The floor closes a control box from below, carries a 0.95 kg power supply and a circuit board, and lets in air for a 40 mm fan at the rear. Lengths run from the box's front face and widths from its middle: two side profiles, 20 mm wide with a slot for M4 nuts at ±57 mm, reach from 15 to 385 mm between the end plates; the supply covers 78 to 338 mm and has M3 threads at ±24 mm, 108 and 308 mm along; the board's M3 pillars stand at -41 mm (110, 228 and 340 along) and at +41 mm (110, 165, 228, 286 and 340). It needs a place for an M4 earth stud, rubber feet lift it 11 mm off the bench, and 400 are wanted each year.

The side profiles stiffen the long edges, so a flat sheet is enough: 1.5 mm 5052-H32, laser-cut and painted, with no bends. It measures 134 x 369.4 mm, which leaves 0.3 mm at each end plate.

Air has to enter ahead of the supply, which blocks the floor from 78 mm on. Fourteen slots, 30 x 3.5 mm, lie in two rows between 21 and 67 mm. Together they open about 1,430 mm², more than the fan's full circle of 1,260 mm². The fan then draws the air along the whole box.

Four 4.5 mm holes over the profiles' slots hold the sheet, and twelve 3.4 mm holes serve the supply and the pillars. The earth stud's hole is near the rear, 362 mm along, behind the supply. Paint must be kept off round it, and off the underside round the four 4.5 mm holes: the screws there earth the side profiles and, through them, the lid, so their heads must bear on bare metal.

The part in build123d (millimetres):

```python
"""Box floor."""

from build123d import *

UP = (0, 0, 1)
SIDES = (-1, 1)
CLEARANCE = {3: 3.4, 4: 4.5, 5: 5.5, 6: 6.6, 8: 9}
BOX_FRONT_T = 15
BOX_L = 370
BOX_SIDE_X = 57
SIDE_T = 20
SHEET_T = 1.5
BOX_W, BOX_END = 2 * BOX_SIDE_X + SIDE_T, BOX_FRONT_T + BOX_L
SHEET_SCREWS = [(a * BOX_SIDE_X, y) for a in SIDES for y in (BOX_FRONT_T + 38, BOX_END - 20)]
SUPPLY_Y = 208
SUPPLY_SCREWS = [(a * 24, b * 100) for a in SIDES for b in SIDES]
VENTS, VENT_L, VENT_W = [(a * 19, BOX_FRONT_T + 8 + 7 * k) for a in SIDES for k in range(7)], 30, 3.5
EARTH_STUD = (2, 362)
BOARD_Y = 225
BOARD_HOLES = [(x, y) for x, ys in ((-41, (-115, 3, 115)), (41, (-115, -60, 3, 61, 115))) for y in ys]


def lid_outline():
    with BuildSketch() as outline:
        with Locations((0, BOX_FRONT_T + BOX_L / 2)):
            RectangleRounded(BOX_W, BOX_L - 0.6, 1)
        with Locations(*SHEET_SCREWS):
            Circle(CLEARANCE[4] / 2, mode=Mode.SUBTRACT)
    return outline.sketch


FLOOR_SUPPLY_HOLES = [(u, SUPPLY_Y + v) for u, v in SUPPLY_SCREWS]
FLOOR_BOARD_HOLES = [(u, BOARD_Y + v) for u, v in BOARD_HOLES]


def floor_outline():
    with BuildSketch() as outline:
        add(lid_outline())
        with Locations(*FLOOR_SUPPLY_HOLES, *FLOOR_BOARD_HOLES):
            Circle(CLEARANCE[3] / 2, mode=Mode.SUBTRACT)
        with Locations(EARTH_STUD):
            Circle(CLEARANCE[4] / 2, mode=Mode.SUBTRACT)
        with Locations(*VENTS):
            SlotOverall(VENT_L, VENT_W, mode=Mode.SUBTRACT)
    return outline.sketch


with BuildPart() as piece:
    extrude(floor_outline(), SHEET_T, dir=UP)

result = piece.part
```
